Three parts like this hold a brake's fixed plate at the right distance from its electromagnet, each clamped by an M4 screw through its middle. Between plate and magnet lie a friction disc of 8 ±0.02 mm and a steel armature of 4.8 ±0.01 mm; what remains is the air gap, which must fall between 0.10 and 0.20 mm with no adjustment. The armature slides along the parts in open guides 7.4 mm wide and leans on them with 57 N each when the brake holds. They stand on the magnet's pole face. Yearly need: 9,000.

Length is the whole point. A 0.15 mm gap in the middle of its range gives 0.15 + 4.8 + 8 = 12.95 mm. Disc and armature use ±0.03 mm of the allowed ±0.05, so ±0.02 mm is left here. Turned parts, faced to length on the second side, can hold that.

Stainless 303 cuts freely and is practically non-magnetic. Ordinary steel, standing on the pole face and beside the armature, would lead flux past the gap and weaken the pull.

The outside is 7 mm, which leaves 0.4 mm in the guides for the armature to slide. A 4.2 mm bore keeps the part close to its screw. The remaining ring is 24.6 mm², so a 3 kN screw load presses it with 122 MPa. Outer edges are chamfered 0.3 mm so that no burr catches the armature.

The model, in CadQuery:

```python
"""Spacer."""

import cadquery as cq

EDGE = 0.3
AIR_GAP = 0.15
ARMATURE_T = 4.8
DISC_T = 8
SPACER_D = 7
SPACER_BORE = 4.2
SPACER_L = AIR_GAP + ARMATURE_T + DISC_T

result = (
    cq.Workplane("XY")
    .circle(SPACER_D / 2)
    .extrude(SPACER_L)
    .faces("<Z or >Z")
    .edges()
    .chamfer(EDGE)
    .cut(cq.Workplane("XY").circle(SPACER_BORE / 2).extrude(SPACER_L))
)
```
